A two-legged toy walks on a pair of cranks. This link hangs from the left crank and carries the left foot; it stays upright while the crank turns at 56 rpm.

Datum: the crank pin's axis, in the vertical plane through the middle of the ankle pin.
- Crank eye: 3.8 mm bore through an arm whose faces are 4.0 and 8.3 mm inboard. Behind the arm there is 2.7 mm of free space.
- Ankle pin: 3.0 mm in diameter, 14 mm below, running fore and aft between two uprights 6 mm apart. The foot rolls 18° either way on it.
- Worst load: 20 N straight down, when a child leans on the toy.
- A child must be able to fit it by hand, with no loose fastener.
- The crank joint is greased once. Yearly need: 60,000.

Both joints turn at every step and both must snap together, so I mould the link in acetal, which slides well and springs back.

The upper joint is a 3.6 mm pin that passes through the crank's eye. It is split by a 1 mm slit, and barbs on its two prongs spring out behind the arm. The 20 N acts about 3.9 mm outboard of the pin's root, so the root bends under 78 N mm. The slit stands upright, so the prongs take this edgewise, with a section modulus of 2.6 mm³: about 30 MPa, roughly half of what acetal yields at. With the slit lying flat, each prong would be only 1.3 mm deep.

The lower joint is a C-shaped clip, 5.7 mm wide to fit between the uprights, with a 3.2 mm bore. Its 2.5 mm mouth faces inboard, so the weight bears on closed material and does not push the pin out. Pockets from behind keep the thick head and shank from sinking.

CAD program (CadQuery, mm):

```python
"""Left link."""

import math
import cadquery as cq

DRAFT = 0.6
PLAY = 0.2  # running play on a diameter
BARB, SLIT = 0.22, 1  # the length along the pin over which a barb's catch slopes out, and the width of the slit
CRANK_PIN_D = 3.6
ARM_IN = 22.3
ARM_OUT = 26.6
LINK_X, LINK_L, ANKLE_D, ANKLE_HALF = 30.6, 14, 3, 3
HEAD_POCKETS, SHANK_POCKETS = (-1.9, 0.5), (-6.9, -10.4)


def turned(*profile):
    """A half section (radius, height) revolved about z."""
    return cq.Workplane("XZ").polyline(profile).close().revolve(360, (0, 0, 0), (0, 1, 0))


def split_peg(d, length, barb, root):
    """Along z and slit from the root on; beyond its length a barb springs out to either side in y."""
    r, tip = d / 2, length + 1.5
    head = turned((0, length), (r - barb - 0.03, length), (r - 0.03, length + BARB), (r - barb - 0.4, tip - 0.1), (0, tip - 0.1))
    peg = turned((0, 0), (r, 0), (r, length), (r - 0.02, tip - 0.3), (r - 0.3, tip), (0, tip))
    for out in (-barb, barb):
        peg = peg.union(head.translate((0, out, 0)))
    near = SLIT / 2
    far = near + (tip + 1 - root) * math.tan(math.radians(DRAFT))
    slit = (
        cq.Workplane("YZ")
        .polyline([(-near, root), (near, root), (far, tip + 1), (-far, tip + 1)])
        .close()
        .extrude(d, both=True)
    )
    return peg.cut(slit)


def pocket(u0, u1, v0, v1, start, end):
    """A drafted pocket over x and z, sunk from y = start to y = end."""
    return (
        cq.Workplane("XZ", origin=(0, start, 0))
        .center((u0 + u1) / 2, (v0 + v1) / 2)
        .rect(u1 - u0, v1 - v0)
        .extrude(start - end, taper=DRAFT)
    )


def link():
    """The origin is on the crank pin's axis, over the ankle."""
    face, neck = ARM_OUT + 0.15 - LINK_X, ARM_IN - 0.15 - LINK_X
    leg = (
        cq.Workplane("XY")
        .polyline([(3.9, 0), (3.85, 3), (face + 0.05, 3), (face, 0)])
        .close()
        .revolve(360, (0, 0, 0), (1, 0, 0))
        .edges("%CIRCLE")
        .edges(">X")
        .fillet(0.3)
    )
    # the pin snaps through the crank; its slit stands upright, so that the weight bends the prongs edgewise
    pin = split_peg(CRANK_PIN_D, face - neck + 0.1, 0.42, 0.2)
    leg = leg.union(pin.rotate((0, 0, 0), (0, 1, 0), -90).translate((face + 0.1, 0, 0)))
    leg = leg.union(cq.Workplane("XY", origin=(0, 0, -4.4)).rect(5.4, 4.8).extrude(3.4).edges("|Z").fillet(2))

    shank = (
        cq.Workplane("XY", origin=(0, 0, -LINK_L + 2))
        .polyline([(-2.3, -0.8), (0, -0.8), (2.3, 0), (2.3, 2), (-2.3, 2)])
        .close()
        .extrude(LINK_L - 6)
        .edges("|Z and >Y")
        .fillet(0.8)
        .edges("|Z and <X and <Y")
        .fillet(0.3)
    )
    core = cq.Workplane("XY", origin=(0.3, 0, -LINK_L + 2)).circle(2).extrude(LINK_L - 6)
    leg = leg.union(shank.union(core))

    ankle = cq.Workplane("XZ", origin=(0, 0, -LINK_L))
    leg = leg.union(ankle.circle(3.4).extrude(ANKLE_HALF - 0.15, both=True))
    jaw = ANKLE_D / 2 - 0.25
    mouth = (
        ankle.polyline([(0, jaw), (-1.6, jaw), (-4, jaw + 1), (-4, -jaw - 1), (-1.6, -jaw), (0, -jaw)])
        .close()
        .extrude(4, both=True)
    )
    bore = ankle.circle((ANKLE_D + PLAY) / 2).extrude(4, both=True)
    leg = leg.cut(mouth.union(bore))

    # cored from behind
    for z in HEAD_POCKETS:
        leg = leg.cut(pocket(-2.4, 2.6, z, z + 1.4, 3.2, -0.8))
    for z in SHANK_POCKETS:
        leg = leg.cut(pocket(-1.1, 1.1, z, z + 2.5, 2.6, -0.4))
    return leg


result = link()
```
